Mudguard along the right side of a four-wheeled orchard robot. Datum: centreline, ground and front axle; lengths run rearward.

- Tyres: 576 mm high, 440 to 656 from the centreline, axles at 0 and 1,100. The front one steers and rocks, and may reach 630 high.
- Deck: edge at 399, top at 662.
- Frame bearers, tops at 660: M6 nuts with 13 mm heads at 477.5 and 522.5 out (length −255), and at 595 and 640 out (length 1,120).
- Over each pair of nuts a steel strip, 75 × 30 × 3 mm, is screwed down and clamps the sheet; the nut heads are 1.5 mm high.
- Two more bearers, without nuts, carry the sheet at lengths 413 and 747. Their tops are at 660 too.
- At length 85 no bearer is possible above the wheel; a housing flange lies on top there, with holes at 595 and 640 out.
- Housing screws M6 from below, 583 out, at −300 and −215.
- A tank skid presses on it with about 0.5 kN, 530 out.
- Machine width limit: 775 from the centreline.
- Mud, stones, crop chemicals. 30 a year.

One folded sheet can be floor, mudguard and edge stiffener together. I use 2 mm DC01, cut by laser, folded with 4 mm inside radii and powder coated. It matches the deck's height, so the tank skid rests evenly.

The top runs from −340 to 1,350, over both wheels. Its outer edge turns down through a 25 mm bevel to a lip at 603 mm, 691.5 from the centreline. This stiffens the long edge. Sloping flaps at both ends reach down to 372 and catch mud, and small wings close their outer corners.

Holes of 14 mm let the nut heads through, so the sheet lies flat on the bearers. Above the front wheel, two 6 mm holes take pressed studs, by which the fender hangs from the housing flange. The housing screws get 8 mm holes, 2 mm of play for a welded housing.

CAD program (build123d, mm):

```python
"""Right fender. x runs to the robot's left from the centreline, so this side is negative; y runs rearward from the front bumper's face, with the front axle at y = 640; z runs up from the ground."""

import math
from build123d import *

WIDTH = 1383
RIVET_HOLE = {4: 6, 6: 9, 8: 11}
RAIL_Z = 540
RAIL_H = 80
BEARER = 40
RAIL_TOP = RAIL_Z + RAIL_H
BEARER_TOP = RAIL_TOP + BEARER
DECK_T = 2
DECK_X = 399
DECK_Z = BEARER_TOP + DECK_T
SHORT_BEARERS_Y = (150, 725, 1905)
NOSE_BEARER_Y = 385
REAR_BEARER_Y = 1760
STRIP_X = 617.5
NOSE_STRIP_X = 500
STRIP_PITCH = 45
CHEEK_SCREWS = (583, (340, 425))
FENDER_X, FENDER_Y, FENDER_LIP_Z, FENDER_BEVEL, FLAP_RUN, FLAP_X, FLAP_Z = WIDTH / 2, (300, 1990), 603, 25, 110, 640, 372
X, Y, Z, ORIGIN = Vector(1, 0, 0), Vector(0, 1, 0), Vector(0, 0, 1), Vector(0, 0, 0)
ADD, CUT = Mode.ADD, Mode.SUBTRACT
STANDING = (Align.CENTER, Align.CENTER, Align.MIN)


def facing(at, way, across=None):
    """The plane through at that looks along way."""
    way = Vector(way).normalized()
    across = Vector(across) if across is not None else Y if abs(way.X) > 0.9 else X
    return Plane(Vector(at), x_dir=(across - way * across.dot(way)).normalized(), z_dir=way)


def outline(corners):
    """A sketch through corners (u, v); a third number rounds that corner."""
    points, path = [Vector(*c[:2]) for c in corners], []
    for k, (p, c) in enumerate(zip(points, corners)):
        back, on = ((q - p).normalized() for q in (points[k - 1], points[(k + 1) % len(points)]))
        r, half = c[2] if len(c) > 2 else 0, math.radians(back.get_angle(on) / 2)
        path.append((p + back * (r / math.tan(half)), p + (back + on).normalized() * (r / math.sin(half) - r), p + on * (r / math.tan(half))) if r else (p,))
    with BuildSketch() as sketch:
        with BuildLine():
            for corner, following in zip(path, path[1:] + path[:1]):
                if len(corner) == 3:
                    ThreePointArc(*corner)
                Line(corner[-1], following[0])
        make_face()
    return sketch.sketch


def bosses(spots, way, d, length, mode=ADD):
    with Locations(*[facing(spot, way).location for spot in spots]):
        Cylinder(d / 2, length, align=STANDING, mode=mode)


def holes(spots, way, d, depth):
    bosses(spots, way, d, depth, CUT)


def normal_of(face):
    return sum(((a - face[0]).cross(b - face[0]) for a, b in zip(face[1:], face[2:])), ORIGIN).normalized()


def edges_of(face):
    """Each edge of a flat face: its ends, and the way out of the face."""
    normal = normal_of(face)
    return [(a, b, (b - a).cross(normal).normalized()) for a, b in zip(face, face[1:] + face[:1])]


def common_edge(one, other):
    for i, (a, b, _) in enumerate(edges_of(one)):
        along = (b - a).normalized()
        for j, (c, d, _) in enumerate(edges_of(other)):
            ends = sorted((p - a).dot(along) for p in (c, d))
            if all((p - a).cross(along).length < 0.01 for p in (c, d)) and min(ends[1], (b - a).length) - max(ends[0], 0) > 1:
                return i, j


def set_back(face, backs):
    """For each edge of a face, its ends once every edge has moved in by its amount."""
    edges = edges_of(face)

    def corner(k, side):
        (_, p, m), (_, _, n), a, b = edges[k - 1], edges[k % len(edges)], backs[k - 1], backs[k % len(edges)]
        c = m.dot(n)
        return p - m * (a, b)[side] if c > 0.999 else p - (m * (a - b * c) + n * (b - a * c)) / (1 - c * c)
    return [(corner(k, 1), corner(k + 1, 0)) for k in range(len(edges))]


def sheet(t, inward, *faces, r=None, meets=()):
    """A folded sheet of thickness t from the corners (x, y, z, radius) of its faces; the metal lies inward of the first.
    Each further face is a flange on an edge of an earlier one, with a bend of inside radius r.
    Other edges that two faces share, or share with the faces in meets, are set back for a corner weld."""
    r, radii = r or t, [[c[3] if len(tuple(c)) > 3 else 0 for c in map(tuple, f)] for f in faces]
    faces, meets = ([[Vector(*tuple(c)[:3]) for c in f] for f in group] for group in (faces, meets))
    backs, bends = [[0] * len(f) for f in faces], []
    metal = [normal_of(faces[0]) * math.copysign(1, normal_of(faces[0]).dot(inward))]
    for k, face in enumerate(faces):
        for j, other in enumerate(faces[:k] + meets):
            if pair := common_edge(other, face):
                out, on = edges_of(other)[pair[0]][2], -edges_of(face)[pair[1]][2]
                angle = out.get_angle(on)
                lean = math.tan(math.radians(angle / 2))
                if len(metal) == k:
                    axis, outside = out.cross(on).normalized(), on.dot(metal[j]) > 0
                    metal.append(metal[j].rotate(Axis(ORIGIN, axis), angle))
                    backs[j][pair[0]] = backs[k][pair[1]] = (r + t * outside) * lean
                    bends.append((j, k, pair, axis, angle, r + t if outside else -r))
                elif j < k:
                    backs[j][pair[0]] = backs[k][pair[1]] = t * lean + 0.15
                else:
                    backs[k][pair[1]] = t * lean + 0.02
    rims, solids = [set_back(f, b) for f, b in zip(faces, backs)], []
    for rim, way, rounds in zip(rims, metal, radii):
        plane, corners = facing(rim[0][0], way, rim[0][1] - rim[0][0]), []
        for k, (a, b) in enumerate(rim):
            corners.append((*tuple(plane.to_local_coords(a))[:2], rounds[k]))
            if (b - rim[(k + 1) % len(rim)][0]).length > 0.01:
                corners.append(tuple(plane.to_local_coords(b))[:2])
        solids.append(Solid.extrude((plane * outline(corners)).face(), way * t))
    for j, k, (i, n), axis, angle, centre in bends:
        a, b = rims[j][i]
        along, ends = (b - a).normalized(), sorted((p - a).dot((b - a).normalized()) for p in rims[k][n])
        relief = [t / 2 * any(p == j and e[0] == (i + step) % len(rims[j]) or c == j and e[1] == (i + step) % len(rims[j]) for p, c, e, *_ in bends) for step in (-1, 1)]
        p, q = a + along * max(ends[0], relief[0]), a + along * min(ends[1], (b - a).length - relief[1])
        root = Face(Wire.make_polygon([p, q, q + metal[j] * t, p + metal[j] * t]))
        solids.append(Solid.revolve(root, angle, Axis(p + metal[j] * centre, axis)))
    add(solids[0].fuse(*solids[1:], tol=1e-4))


def at_z(z, corners):
    return [(c[0], c[1], z, *c[2:]) for c in corners]


def span(us, vs):
    return [(us[0], vs[0]), (us[1], vs[0]), (us[1], vs[1]), (us[0], vs[1])]


FENDER_STRIPS, STRIP_ENDS = [(NOSE_STRIP_X, NOSE_BEARER_Y), (STRIP_X, REAR_BEARER_Y)], (-STRIP_PITCH / 2, STRIP_PITCH / 2)
FENDER_NUTS = [(x + end, y) for x, y in FENDER_STRIPS for end in STRIP_ENDS]
FENDER_STUDS = [(STRIP_X + end, SHORT_BEARERS_Y[1]) for end in STRIP_ENDS]  # no bearer crosses over the swinging wheel, so there the fender hangs from the bulkhead


def make_left_fender():
    inner, brim = DECK_X + 1, FENDER_X - FENDER_BEVEL
    flaps, wings, bevel, lip = [], [], [], []
    for y, way in zip(FENDER_Y, (-1, 1)):
        top, low = Vector(brim, y, DECK_Z), Vector(FLAP_X, y + way * FLAP_RUN, FLAP_Z)
        knee = Vector(FENDER_X, y - way * 20, DECK_Z - FENDER_BEVEL)
        normal = (low - top).cross(knee - top)
        hem = Vector(FENDER_X, knee.Y + normal.Z * (knee.Z - FENDER_LIP_Z) / normal.Y, FENDER_LIP_Z)
        flaps.append([(inner, y, DECK_Z), top, low, (inner, low.Y, FLAP_Z, 10)])
        wings.append([top, knee, hem, (*(low + (knee - top) * 0.6), 4), low])
        bevel.append((top, knee))
        lip.append((knee, hem))
    bevel, lip = ([*pair[0], *reversed(pair[1])] for pair in (bevel, lip))
    with BuildPart() as part:
        sheet(DECK_T, -Z, at_z(DECK_Z, span((inner, brim), FENDER_Y)), *flaps, bevel, lip, *wings, r=4)
        holes(at_z(DECK_Z, FENDER_NUTS), -Z, RIVET_HOLE[6] + 5, DECK_T)
        holes(at_z(DECK_Z, FENDER_STUDS), -Z, 6, DECK_T)
        holes([(CHEEK_SCREWS[0], y, DECK_Z) for y in CHEEK_SCREWS[1]], -Z, 8, DECK_T)
    return part.part


piece = make_left_fender()

with BuildPart() as part:
    mirror(piece, Plane.YZ)

result = part.part
```
